- Job: hold a drone's flight controller on soft mounts, away from the frame's vibration.
- Datum: craft centre; x across, y lengthwise.
- Four silicone balls stand on the frame plate at (±34, ±46) and hold the tray 10 mm above it. They snap into 6 mm holes in 1.5 mm plate.
- The controller weighs 73 g and measures 44 × 94 mm and 30 high. It has M3 threads in its underside at (0, ±36).
- A deck lies 62 mm above the frame plate. Posts stand at (±40, ±98) and (±94, ±36).
- Leads leave the controller's top.
- Load: the controller's weight, at up to 3 g in a landing.
- One per craft, 40 a year.

The balls set the thickness at 1.5 mm and the four 6 mm holes. What remains is a plate stiff enough not to flutter under 73 g. Aluminium 6061-T6 does that, and laser cutting needs no tooling; the plate stays flat, without bends.

It measures 84 × 108 mm with 8 mm corners, which leaves 5 mm of metal outside each ball's hole. Three windows bring it to about 24 g. The middle one stops 8 mm short of the controller's screws, and 9 mm strips run between it and the side windows. The screws enter from below through 3.4 mm holes.

Tray and controller reach 41.5 mm above the frame plate, so about 20 mm stays free for leads under the deck. The edges are deburred and anodised.

CAD program (build123d, mm):

```python
"""Controller tray."""

from build123d import *

CLEARANCE = {3: 3.4, 4: 4.5}
TOP_T = 1.5
WINDOW_R = 8
DAMPER_AT = (34, 46)
DAMPER_HOLE = 6
FC_TRAY = (84, 108, TOP_T)
FC_SCREW_Y = 36
FC_TRAY_WINDOWS = [(0, 0, 30, 52), (30, 0, 12, 64)]


def corners(x, y):
    """The point and its mirror images in both axes, each once."""
    return sorted({(a * x, b * y) for a in (-1, 1) for b in (-1, 1)})


def all_round(quarter):
    """An outline from its quarter at +x, +y."""
    half = [*quarter, *((-x, y) for x, y in reversed(quarter))]
    return [*half, *((-x, -y) for x, y in half)]


def outline(points, plane=Plane.XY, radius=0):
    """A polygon on a plane, its corners rounded."""
    area = sum(a[0] * b[1] - a[1] * b[0] for a, b in zip(points, [*points[1:], points[0]]))
    with BuildSketch(plane) as sketch:
        Polygon(*(points if area > 0 else points[::-1]), align=None)
        if radius:
            fillet(sketch.vertices(), radius)
    return sketch.sketch


FC_SCREWS = corners(0, FC_SCREW_Y)


def plate(shape, thickness, windows, holes):
    """A flat plate with mirrored windows; holes: {diameter: places}."""
    with BuildPart() as part:
        with BuildSketch():
            add(shape)
            for x, y, width, length in windows:
                with Locations(*corners(x, y)):
                    RectangleRounded(width, length, min(WINDOW_R, width / 2 - 1), mode=Mode.SUBTRACT)
            for d, places in holes.items():
                with Locations(*places):
                    Circle(d / 2, mode=Mode.SUBTRACT)
        extrude(amount=thickness)
    return part.part


shape = outline(all_round([(FC_TRAY[0] / 2, FC_TRAY[1] / 2)]), radius=WINDOW_R)

result = plate(shape, FC_TRAY[2], FC_TRAY_WINDOWS, {CLEARANCE[3]: FC_SCREWS, DAMPER_HOLE: corners(*DAMPER_AT)})
```
